A small humanoid robot needs a right hand that looks like one and carries a 50 g pennant or weight tied to its fingers. It doesn't have to grip or move.

It mounts on the end of the forearm, a flat aluminium face 26.5 mm from the elbow's axis. The face is 20 mm wide across the arm and 38.7 mm from front to rear. It has a 10 mm hole in its middle and eight 2.2 mm holes round that, evenly spaced on a 15 mm circle, two of them on the front-to-rear line. M2 screws come from inside the forearm, where only a screwdriver reaches.

The load hangs about 85 mm from the elbow's axis. When the robot topples, its whole weight of 14 N can come onto the fingertips. Pupils handle it, so leave no sharp corners. We need 600 a year.

A hand that only has to look right and hold 50 g can be one folded sheet. I laser-cut it from 1.52 mm 5052-H32 aluminium and bend it on a brake; a moulded hand would need a tool for each side.

A flange lies on the forearm's end face, and the blade leaves it at a right angle, along one side of the arm. At 67 mm from the elbow the fingers bend 20 degrees, and their last 5 mm a further 48, so that they look curled. A thumb is folded from the front edge and a heel from the rear one; the hand is 38 mm wide over both.

With 14 N on the fingertips, 58 mm from the wrist bend, the 31.9 mm wide blade sees 14 x 58 / 12.3 = 66 MPa, which this alloy bears. The flange sees more: across its middle hole and two of the nut holes only 16.7 mm of width is left, which makes 14 x 61 / 6.4 = 133 MPa, still below the alloy's usual yield of about 190 MPa. Four pressed-in nuts let a screwdriver do the whole job. They use four of the holes that lie clear of the wrist bend. The free ends of fingers, thumb and heel are rounded. The thumb's corner toward the wrist, 4.5 mm above its bend, is rounded too, to a radius of 2 mm; left plain, it would be a sharp corner of about 113 degrees where pupils can touch it.

The part in build123d (millimetres):

```python
"""Right hand."""

import functools
import math
from build123d import *

T = 1.52
BEND_R = T
CORNER = T + BEND_R  # from a bend's outer face to the flat
CLINCH_HOLE = 3.6
HORN_CIRCLE = 7.5
CROSS = [(HORN_CIRCLE, 0), (0, HORN_CIRCLE), (0, -HORN_CIRCLE), (-HORN_CIRCLE, 0)]
FORK = CROSS[:3]
DIAGONAL = [(a * HORN_CIRCLE / math.sqrt(2), b * HORN_CIRCLE / math.sqrt(2)) for a in (1, -1) for b in (1, -1)]
CHEEK_W = 20
WEB_HOLE = 8
LONG = 26.5
HAND_W, HAND_BACK, KNUCKLE_X, FINGER, FINGER_BEND, TIP, TIP_BEND = 38, 9, 67, 18, 20, 5, 48
THUMB_ROOT, THUMB_END, THUMB_R = (41, 57), (65, 1), 6.3
WRIST_HOLES = FORK[1:] + DIAGONAL[:2]  # clear of the bend to the hand's back


def outline(*corners):
    """Gives a polygon as a face, its normal up; a corner (x, y, r) is rounded."""
    points = [Vector(*c[:2]) for c in corners]
    face = Face(Wire.make_polygon(points))
    for point, corner in zip(points, corners):
        if len(corner) > 2:
            face = face.fillet_2d(corner[2], [face.vertices().sort_by_distance(point)[0]])
    return face if face.normal_at().Z > 0 else -face


def both_sides(*corners):
    """An outline that is symmetric about x = 0, from its right half."""
    return outline(*corners, *((-c[0], *c[1:]) for c in reversed(corners) if c[0]))


def holes(spots, d):
    with Locations(*spots):
        Circle(d / 2, mode=Mode.SUBTRACT)


def bend(plane, start, end, angle=90, t=T):
    """Bends the sheet that lies on plane along its edge start-end (metal to the left), toward the plane's
    normal if angle is positive. Gives the plane of the flange: x along the edge, y away from the bend."""
    a, b, up = plane.from_local_coords(start), plane.from_local_coords(end), plane.z_dir
    along = (a - b).normalized()
    axis = Axis(a + up * (t + BEND_R if angle > 0 else -BEND_R), along if angle > 0 else -along)
    add(Solid.revolve(Face(Wire.make_polygon([a, b, b + up * t, a + up * t])), abs(angle), axis))
    turned = lambda v: v.rotate(Axis((0, 0, 0), axis.direction), abs(angle))
    return Plane(axis.position + turned((a + b) / 2 - axis.position), turned(along), turned(up))


@functools.cache
def make_left_hand():
    """A blade under the forearm's web, with curled fingers, a thumb in front and a heel behind."""
    back = Plane((0, HAND_BACK + T, 0), (1, 0, 0), (0, -1, 0))  # x down the arm, y to the front
    wrist, flat, (root, root_end) = LONG + CORNER, HAND_W / 2 - CORNER, THUMB_ROOT
    middle, half = (root + root_end) / 2, (root_end - root) / 2
    with BuildPart() as part:
        with BuildSketch(back):
            add(outline((wrist, -flat), (KNUCKLE_X, -flat), (KNUCKLE_X, flat), (wrist, flat)))
        with BuildSketch(bend(back, (wrist, flat), (wrist, -flat))):
            palm = HAND_BACK - BEND_R
            add(both_sides((flat, 0), (flat, palm + CHEEK_W / 2, 3)))
            holes([(x, palm + y) for y, x in WRIST_HOLES], CLINCH_HOLE)
            holes([(0, palm)], WEB_HOLE)
        fingers = bend(back, (KNUCKLE_X, -flat), (KNUCKLE_X, flat), FINGER_BEND)
        with BuildSketch(fingers):
            add(both_sides((flat, 0), (flat, FINGER)))
        with BuildSketch(bend(fingers, (flat, FINGER), (-flat, FINGER), TIP_BEND)):
            add(both_sides((flat, 0), (flat, TIP, 2)))
        with BuildSketch(bend(back, (root_end, flat), (root, flat))) as thumb:
            tip = (THUMB_END[0] - middle, palm - THUMB_END[1] + 1.5)
            with BuildLine():
                Polyline((-half, 4.5), (-half, 0), (half, 0))
                CenterArc(tip, THUMB_R, 0, 360)
            make_hull()
            fillet(thumb.vertices().sort_by_distance(Vector(-half, 4.5))[:1], 2)  # the corner toward the wrist, which pupils can touch
        with BuildSketch(bend(back, (root, -flat), (root_end + 5, -flat))):
            add(both_sides((half + 2.5, 0), (half + 2.5, 6, 3)))
        extrude(amount=T)
    return part.part


shape = make_left_hand()
about = Plane.XZ

with BuildPart() as part:
    add(shape)
    mirror(about=about, mode=Mode.REPLACE)

result = part.part
```
